The free side of a drone camera's tilt frame turns in a small ball bearing, 8 × 16 × 5 mm. We need the plate that fixes this bearing's housing to a side arm. Datum: the tilt axis, square to the plate, with x back along the arm.

On the front face sits the housing, 26 mm across, open toward the plate: the plate must keep the bearing's outer ring in, and touch neither the inner ring, 10.6 mm across, nor the hollow pin with the camera's wires. The housing can be tapped M2.5 on a 10.5 mm radius.

On the back, two clamp halves hold the arm, at x = 9 and 21. Each is 6 mm wide along x and 36 mm across, with M3 screws at y = ±14.5.

Load: 12 N across the axis in a hard landing. Salt air; the housing and clamps are anodised aluminium, the screws stainless steel. 100 a year.

With 12 N to carry, this plate is about fit, not strength. It is 2 mm carbon-epoxy sheet, drilled and routed. That leaves bare fibres at the edges and in the holes, and in salt air carbon eats away the aluminium to which the screws connect it. So the edges and holes are sealed with epoxy before the plate is fitted. The coat is at most 0.05 mm thick, which leaves each screw 0.1 mm of play in its hole.

The hole on the axis does two jobs. At 13 mm it overlaps the 16 mm outer ring by 1.5 mm all round, which shuts the bearing in without a circlip. It also clears the inner ring by 1.2 mm and lets the wires through.

Three M2.5 screws hold the housing, at (0, ±10.5) and (−10.5, 0). A fourth, at +10.5, would have its head under the first clamp, which covers x = 6 to 12.

The outline follows the pieces: a nose that ends 15 mm in front of the axis, 2 mm beyond the housing, widening to 37 mm at the clamps and ending at x = 25. That leaves 2.4 mm of sheet outside the clamp screws. The corners have 4 mm radii.

The part in build123d (millimetres):

```python
"""Pivot plate."""

from build123d import *

PLATE_T = 2
M3_CLEAR = 3.2
M25_CLEAR = 2.7
CLAMP_BOLT = 14.5
TILT_X = -30
PIVOT_ARM_CLAMPS = (-21, -9)
HOUSING_D = 26
HOUSING_HOLE = 13
HOUSING_SCREWS = [(0, 10.5), (-10.5, 0), (0, -10.5)]


def bolts_at(*xs, y=0):
    """The two screws of each clamp on a tube that runs along x."""
    return [(x, y + s * CLAMP_BOLT) for x in xs for s in (-1, 1)]


def outline(points, radius):
    """A polygon with round corners."""
    with BuildSketch() as shape:
        with BuildLine():
            FilletPolyline(*points, radius=radius, close=True)
        make_face()
    face = shape.face()
    return face if face.normal_at().Z > 0 else -face


def arm_plate(nose, nose_half, clamps):
    """The outline of a plate on a side arm, about the tilt axis."""
    root, end, half = clamps[0] - TILT_X - 4, clamps[-1] - TILT_X + 4, CLAMP_BOLT + 4
    side = [(-nose, nose_half), (root, half), (end, half)]
    return outline(side + [(x, -y) for x, y in side[::-1]], 4)


# After cutting, edges and holes are sealed with epoxy, at most 0.05 thick
with BuildPart() as plate:
    extrude(arm_plate(HOUSING_D / 2 + 2, 10, PIVOT_ARM_CLAMPS), PLATE_T)
    Hole(HOUSING_HOLE / 2)
    with Locations(HOUSING_SCREWS):
        Hole(M25_CLEAR / 2)
    with Locations(bolts_at(*[x - TILT_X for x in PIVOT_ARM_CLAMPS])):
        Hole(M3_CLEAR / 2)

result = plate.part
```
